Inside a small steel slide a sensor board lies on a metal bed. Something has to keep its solder side from touching the steel.

- Bed: 12 mm wide and 60 mm long, x −30 to 30 from its middle.
- Board: 11.6 mm wide, from x 22 to beyond the bed's end at x −30, where it stands free of metal.
- Two M1.6 screws go through board and insulation into the bed, at x 20, y 3.6 and x −7.5, y −3.6.
- An optical head on the board reads a scale above it. Board and head are 2 mm high together, the scale is 3.25 mm above the bed, and at least 0.9 mm of air must remain.
- 5 V circuits, dry room, 750 a year.

The air gap leaves 3.25 − 2 − 0.9 = 0.35 mm for insulation, so it must be a film. I take 0.25 mm PET, which keeps 1.0 mm of air under the scale and is stiff enough to lie flat while the board goes on. At 5 V its thickness is settled by handling, not by voltage.

It is laser-cut from sheet, so 750 a year need no punch. The outline is a plain rectangle, 52 × 11.6 mm. That covers the board wherever it lies over steel and leaves 0.2 mm on each side of the bed. It stops at the bed's end because the board has nothing to touch beyond it. Two 1.8 mm holes pass the screws, which also hold the film in place.

The model, in FreeCAD:

```python
"""Board film."""

import FreeCAD as App
import Part
from FreeCAD import Vector

CLEAR = {1.6: 1.8, 2: 2.2, 2.5: 2.7, 3: 3.4}
BASE_X = 30
BOARD_X = 22
BOARD_W = 11.6
BOARD_HOLES = [(20, 3.6), (-7.5, -3.6)]
FILM_T = 0.25  # insulates the board from its bed


film = Part.makeBox(BASE_X + BOARD_X, BOARD_W, FILM_T, Vector(-BASE_X, -BOARD_W / 2, 0))
for x, y in BOARD_HOLES:
    film = film.cut(Part.makeCylinder(CLEAR[1.6] / 2, FILM_T, Vector(x, y, 0)))

result = film
Part.show(result)
```
